Five lines run side by side to the moving joints of a robot arm: 6, 5, 6, 5 and 6 mm across, the middle one an air tube and the rest cables. They need an anchor on a flat steel bracket, so that bending and twisting at the next joint doesn't pull on the plugs behind. The bracket is 2 mm sheet with two tapped M3 holes 48 mm apart; the point midway between them is the datum, and the lines cross the row of holes at right angles. The fitter works from one side only and must be able to lay the lines in from there. Air must still flow. The place is closed and dry, at up to 40 °C. The same anchor is used at a second place in each robot, where only the two outermost cables pass, so we need 400 a year.

Since the bracket is flat and reached from one side, it can serve as the lower jaw, and one bridge over the lines is enough. It is cut from 10 mm acetal sheet, which doesn't chafe the sheaths, and drilled for two M3 screws.

Five arched ways sit 8.5 mm apart. Each is as wide as its line but 0.4 mm lower, so every line is pressed against the steel by the same amount when the bridge bears on the bracket. The air tube keeps 5.6 of its 6 mm. Walls between the ways are 3 mm, and the roof over the 6 mm lines is 3.4 mm, which makes the bridge 9 mm high and 58 mm long. The two upper end edges are rounded by 1.5 mm.

The part in CadQuery (millimetres):

```python
"""Arm clamp."""

import cadquery as cq

CLEARANCE = {3: 3.4, 4: 4.5, 5: 5.5, 6: 6.6, 8: 9, 10: 11}
AIR_RUN = 6  # the line's diameter
GRIP = 0.4
TIED_LEAD = {4: 5, 6: 4}
WRIST_LEAD = 6  # the two cables from the arm to the forearm
PITCH = 48  # of its screws
WAYS = {-17: WRIST_LEAD, -8.5: TIED_LEAD[4], 0: AIR_RUN, 8.5: TIED_LEAD[4], 17: WRIST_LEAD}  # the place of each line, and its diameter

CLAMP_WIDE, CLAMP_ROOF = 10, 3.4
CLAMP_HIGH = max(WAYS.values()) - GRIP + CLAMP_ROOF

clamp = (
    cq.Workplane("XY")
    .box(PITCH + CLAMP_WIDE, CLAMP_WIDE, CLAMP_HIGH, centered=(True, True, False))
    .edges("|Y and >Z")
    .fillet(1.5)
)

for at, d in WAYS.items():
    way = (
        cq.Workplane("XZ")
        .center(at, 0)
        .slot2D(2 * (d - GRIP), d, 90)
        .extrude(CLAMP_WIDE, both=True)
    )
    clamp = clamp.cut(way)

# Clearance holes for the screws
result = (
    clamp.faces(">Z")
    .workplane(origin=(0, 0, 0))
    .pushPoints([(PITCH / 2, 0), (-PITCH / 2, 0)])
    .hole(CLEARANCE[3])
)
```
